- **Job:** close off the upper end of an outdoor fuse tube, seat the fuse link, carry a screw cap, and give a hook stick an eye to pull on. Heights count from the tube's end face.
- **Tube:** glass-epoxy, 30 mm outside, 5 mm wall, over a fibre liner of 15 mm bore. The liner must not be pierced.
- **Link:** dropped in from above; 19 mm head, body up to 12 mm. The head sits at +28 mm.
- **Cap:** 30 mm outside, M24 x 1.5 inside, lower edge at +5 mm. It must clamp the link's head before it meets anything else.
- **Eye:** in front of the tube, its axis level and crosswise, at least 23 mm clear. A second eye's sleeve butts from below at -25 mm; its ring starts at -39.5 mm.
- **Room:** 30 mm round the tube's axis, behind and at the sides.
- **Loads:** 250 N on the eye, outward and down; gas lifts the cap with an estimated 5.3 kN.
- Rain, frost and dirt for decades. It carries no current.
- 2,400 a year.

Collar, web and ring are one sand casting in aluminium bronze. It weathers bare, and 2,400 a year needs only a cheap pattern. The mating seats are machined.

The socket is 30.2 mm wide and 25 mm deep, bonded with epoxy. The gas puts 5,300 N on π x 30 x 25 mm, or 2.2 MPa. A 3 mm cross pin backs the bond. It lies half in the tube's surface, so it stays clear of the liner, and a boss thickens the metal outside it from 1 mm to about 2 mm.

The neck's 15 mm bore passes the link and leaves a 2 mm seat under its head. The thread starts 4 mm above the ring's top, so the lathe tool clears the ring as it turns. Below the thread the neck is relieved to 21.7 mm; those 193 mm² carry the gas load at 27 MPa. The shoulder stays 1 mm short of the cap.

The eye is 31 mm, 8 mm over the minimum. Beads of 5.5 mm stiffen the edges of its 3.5 mm web.

The part in build123d (millimetres):

```python
"""Top ferrule. Here z = 0 is the collar's lower edge, 25 mm below the tube's end face."""

from build123d import *

DRAFT = 2
TUBE_D = 30
BORE = 15
FERRULE_D = 35
SOCKET_D = TUBE_D + 0.2
FERRULE_H = 29
SHOULDER_D = 29
SOCKET_H = 25
THREAD_D = 24
THREAD_H = 24
RELIEF_D = 21.7
NECK_H = 9  # the thread begins above the ring, which a lathe tool must clear
TOP_RING_Z = 14.5
TOP_WEB_Z = 11.5
RING_X, RING_BORE, RING_WALL, RING_W, WEB_H = 58, 31, 4, 9, 15
PIN_D, PIN_L, PIN_X = 3, 24, TUBE_D / 2
TOP_PIN_Z = 9
UP = (Align.CENTER, Align.CENTER, Align.MIN)
SIDES = -1, 1


def turned(*profile):
    with BuildPart() as part:
        with BuildSketch(Plane.XZ):
            Polygon(*profile, align=None)
        revolve(axis=Axis.Z)
    return part.part


def pull_ring(ring_z, web_z):
    """A hook-stick ring on a beaded web."""
    with BuildPart() as ring:
        with Locations((RING_X / 2, 0, web_z)):
            Box(RING_X, 3.5, WEB_H)
            with Locations([(0, 0, s * WEB_H / 2) for s in SIDES]):
                Cylinder(2.75, RING_X, rotation=(0, 90, 0))
        with Locations((RING_X, 0, ring_z)):
            Cylinder((RING_BORE + RING_WALL) / 2, RING_W, rotation=(90, 0, 0), mode=Mode.SUBTRACT)
        with BuildSketch(Plane.XY.offset(ring_z)), Locations((RING_X + (RING_BORE + RING_WALL) / 2, 0)):
            SlotOverall(RING_W, RING_WALL, rotation=90)
        revolve(axis=Axis((RING_X, 0, ring_z), (0, 1, 0)))
    return ring.part


def pin_boss(x, z, d):
    with BuildPart() as boss:
        with BuildSketch(Plane.XZ), Locations((x, z)):
            Circle(d / 2)
        extrude(amount=PIN_L / 2, both=True, taper=DRAFT)
    return boss.part


machined = True

root, crest, top = RELIEF_D / 2, THREAD_D / 2, FERRULE_H + THREAD_H
with BuildPart() as ferrule:
    add(turned((0, 0), (FERRULE_D / 2, 0), (FERRULE_D / 2, FERRULE_H - 2.5), (SHOULDER_D / 2, FERRULE_H),
               (root, FERRULE_H), (root, FERRULE_H + NECK_H), (crest, FERRULE_H + NECK_H),
               (crest, top - crest + root), (root, top), (0, top)))
    add([pull_ring(TOP_RING_Z, TOP_WEB_Z), pin_boss(-PIN_X, TOP_PIN_Z, 7.5)])
    if machined:
        Cylinder(SOCKET_D / 2, SOCKET_H, align=UP, mode=Mode.SUBTRACT)
        Hole(BORE / 2)
        with Locations(Plane.XZ), Locations((-PIN_X, TOP_PIN_Z)):
            Hole(PIN_D / 2)

result = ferrule.part
```
